This is the roller that guides a lifting carriage in a steel channel. It turns on a 6203 ball bearing, 17 x 40 x 12 mm, which is pressed on the carriage's axle from the outboard end, after the roller is slipped over it. Take the bearing's inboard face as datum. The channel's legs are 63.5 mm apart; they begin 10 mm inboard of the datum, and the web stands 22 mm outboard. The axle has a shoulder of up to 25.4 mm diameter inboard of the bearing. Each roller bears up to 500 N on one leg or the other at 83 mm/s, and must not walk off its bearing. Nobody will grease the channel, which is painted rolled steel. With four per machine, we need 1,200 a year.

No grease and a painted surface call for a plastic tread: acetal runs dry, and it is easier on the paint than steel. At 1,200 a year, turning from rod needs no mould.

The diameter is 62.5 mm, 1 mm less than the channel, so the roller touches one leg at a time and can roll. It is 20 mm wide, from 3 mm inboard of the datum to 17 mm outboard, which keeps it on the leg and 5 mm off the web. Both rims have 1.5 mm chamfers, so 17 mm of flat tread carry the 500 N.

The bearing's seat is 39.92 mm, a light press on the 40 mm ring. A press fit in plastic relaxes, so the ring is also held endways. Inboard there is a 3 mm lip with a 34 mm bore, well clear of the axle's shoulder. Outboard, a groove 42.5 mm in diameter takes a standard 40 mm bore circlip.

The model, in CadQuery:

```python
"""Guide roller. The 6203 bearing seats on z = 0, behind a DIN 472 circlip."""

import cadquery as cq

LEAD_IN = 0.5
GUIDE_D = 62.5
GUIDE_WIDTH = 20


def turned(*corners):
    """Revolves a half section, given as (diameter, z), about z."""
    return (
        cq.Workplane("XZ")
        .polyline([(d / 2, z) for d, z in corners])
        .close()
        .revolve(360, (0, 0), (0, 1))
    )


low, high, seat = -3, GUIDE_WIDTH - 3, 39.92
roller = turned(
    (34, low), (GUIDE_D - 3, low), (GUIDE_D, low + 1.5), (GUIDE_D, high - 1.5), (GUIDE_D - 3, high),
    (seat + 1, high), (seat, high - LEAD_IN),
    (seat, 13.85), (42.5, 13.85), (42.5, 12), (seat, 12), (seat, 0), (34, 0),
)

result = roller
```
